- Where it works: at the end of each leg of a rental drone, on concrete, gravel and grass.
- Datum: ground level, under the point where the leg's axis meets the foot.
- Leg: tube of 10 mm outside diameter, leaning 28.5° toward the craft's centre. Its end is cut level and must stand 2.5 mm above the ground. At least 25 mm of it should be held.
- Load: 125 N up in a hard landing. The leg then leans about 14° further, which presses the foot's inner end on the ground.
- It must slide outward on a smooth floor and not catch on rough ground.
- Dust and 0 to 40 °C.
- 8,000 needed a year.

A foot that slides needs ends that don't dig in. The sole is a blade 64 mm long, 11 mm wide and 2.5 mm thick, flat for 30 mm, with both toes curving up and narrowing to 7 mm.

The tube sits 30 mm deep in a leaning socket whose outside flares into the blade. Its seat has a level floor 2.5 mm up, where the tube's cut end stands, and leaves 0.15 mm on the diameter for epoxy at its narrowest.

When the leg spreads, the inner end of the blade takes the load. A rib 4 mm wide, with a 9 mm hollow curve, braces the blade against the socket on that side, so the thin blade isn't left to bend alone.

It is moulded in PA6-GF30, parted on its plane of symmetry, with a slide along the leg for the seat. Sole and back slope 1.5° from the middle, which is their draft. The gate is at the outer toe, so the glass fibres run along the blade.

CAD program (FreeCAD, mm):

```python
"""Foot. A slim blade that narrows and thins to its turned-up toes, under a socket that flares into it."""

import math
import FreeCAD as App
import Part
from FreeCAD import Vector

FIT_DRAFT = 0.6
ARM_Z = 296
LEG_SPLAY = 28.5
LEG_L = 334
LEG_D = 10
SOCKET_FIT = 0.1  # on the diameter at the drafted bore's small end, which the seat's level floor cuts off; the gap is filled with epoxy
SKID_L, SKID_W, SKID_T, SKID_FLAT, SKID_RISE, SKID_CROWN = 64, 11, 2.5, 30, 5.5, 1.5  # the crown across sole and back, in degrees, is their draft
TOE_W, TOE_T, ANKLE_L = 7, 2, 30
HEEL_AT, HEEL_R, HEEL_W = 20, 9, 4  # a rounded rib between socket and heel, on which a splaying leg lands
ANKLE_ROWS = ((-1, 23, 13.6), (6, 18.6, 13.9), (13, 16.6, 13.7), (20, 15.6, 13.3), (27, 14.9, 13), (34, 14.5, 12.7))  # level sections round the leg: height, length, width
SPLAY = math.radians(LEG_SPLAY)


def lean(depth, angle):
    """How far a drafted face falls away over its depth."""
    return depth * math.tan(math.radians(angle))


def above(placement):
    """A block that fills the space above a placement's XY plane."""
    size = 100
    block = Part.makeBox(size, size, size, Vector(-size / 2, -size / 2, 0))
    return block.transformed(placement.toMatrix())


def wire(curves):
    """A wire of curves given in order."""
    return Part.Wire([curve.toShape() for curve in curves])


def drafted(outline, depth):
    """A solid that tapers by the crown to both sides of the XZ plane."""
    inset = lean(depth, SKID_CROWN)
    left, right = [Part.makeLoft([outline(0, 0), outline(inset, side * depth)], True, True) for side in (-1, 1)]
    return left.fuse(right).removeSplitter()


def skid_outline(inset, y):
    """The skid from the side, drawn in by inset."""
    reach = tip + 1 - flat
    curves = []
    for low, high, shift in ((0, SKID_RISE, inset), (SKID_T, SKID_RISE + TOE_T, -inset)):
        rise = high - low
        centre = low + (reach**2 + rise**2) / (2 * rise)
        radius = centre - low - shift
        sweep = math.asin((reach - inset) / radius)
        curves.append([Vector(flat + radius * math.sin(a), y, centre - radius * math.cos(a)) for a in (0, sweep / 2, sweep)])
    sole, back = curves
    heel_sole, heel_back = [[Vector(-p.x, p.y, p.z) for p in points] for points in curves]
    return wire([
        Part.LineSegment(heel_sole[0], sole[0]),
        Part.Arc(sole[0], sole[1], sole[2]),
        Part.LineSegment(sole[2], back[2]),
        Part.Arc(back[2], back[1], back[0]),
        Part.LineSegment(back[0], heel_back[0]),
        Part.Arc(heel_back[0], heel_back[1], heel_back[2]),
        Part.LineSegment(heel_back[2], heel_sole[2]),
        Part.Arc(heel_sole[2], heel_sole[1], heel_sole[0]),
    ])


def heel_outline(inset, y):
    """The heel rib from the side, drawn in by inset."""
    centre = Vector(-HEEL_AT, y, SKID_T + HEEL_R)
    radius = HEEL_R + inset
    reach = math.sqrt(radius**2 - inset**2)
    a = Vector(-HEEL_AT + inset, y, SKID_T / 2 + inset)
    b = Vector(-inset, y, SKID_T / 2 + inset)
    c = Vector(-inset, y, centre.z - inset)
    d = centre + Vector(reach, 0, -inset)
    middle = centre + Vector(radius * math.sqrt(0.5), 0, -radius * math.sqrt(0.5))
    e = centre + Vector(inset, 0, -reach)
    return wire([
        Part.LineSegment(a, b),
        Part.LineSegment(b, c),
        Part.LineSegment(c, d),
        Part.Arc(d, middle, e),
        Part.LineSegment(e, a),
    ])


ANKLE_AXIS = App.Placement(Vector(0, 0, SKID_T), App.Rotation(Vector(0, 1, 0), -LEG_SPLAY))  # up the leg from the skid

flat, tip, bore = SKID_FLAT / 2, SKID_L / 2, (LEG_D + SOCKET_FIT) / 2
mouth = bore + lean(ANKLE_L + LEG_D / 2, FIT_DRAFT)

rows = []
for z, length, width in ANKLE_ROWS:
    centre = Vector((SKID_T - z) * math.tan(SPLAY), 0, z)
    rows.append(wire([Part.Ellipse(centre, length / 2, width / 2)]))
foot = Part.makeLoft(rows, True, False, False, 8)
foot = foot.cut(above(ANKLE_AXIS * App.Placement(Vector(0, 0, ANKLE_L), App.Rotation())))
for side in (-1, 1):
    foot = foot.common(above(App.Placement(Vector(0, 0, 0), App.Rotation(Vector(1, 0, 0), side * SKID_CROWN))))

toe = tip - TOE_W / 2
plan = wire([
    Part.Arc(Vector(-toe, -TOE_W / 2, -1), Vector(0, -SKID_W / 2, -1), Vector(toe, -TOE_W / 2, -1)),
    Part.Arc(Vector(toe, -TOE_W / 2, -1), Vector(tip, 0, -1), Vector(toe, TOE_W / 2, -1)),
    Part.Arc(Vector(toe, TOE_W / 2, -1), Vector(0, SKID_W / 2, -1), Vector(-toe, TOE_W / 2, -1)),
    Part.Arc(Vector(-toe, TOE_W / 2, -1), Vector(-tip, 0, -1), Vector(-toe, -TOE_W / 2, -1)),
])
skid = drafted(skid_outline, SKID_W).common(Part.Face(plan).extrude(Vector(0, 0, ANKLE_L)))
foot = foot.fuse(skid).removeSplitter()
foot = foot.fuse(drafted(heel_outline, HEEL_W / 2)).removeSplitter()

# the tube's seat has a level floor
seat = Part.makeCone(bore, mouth, ANKLE_L + LEG_D / 2, Vector(0, 0, -LEG_D / 2)).transformed(ANKLE_AXIS.toMatrix())
seat = seat.common(above(App.Placement(Vector(0, 0, ARM_Z - LEG_L * math.cos(SPLAY)), App.Rotation())))

result = foot.cut(seat).removeSplitter()
Part.show(result)
```
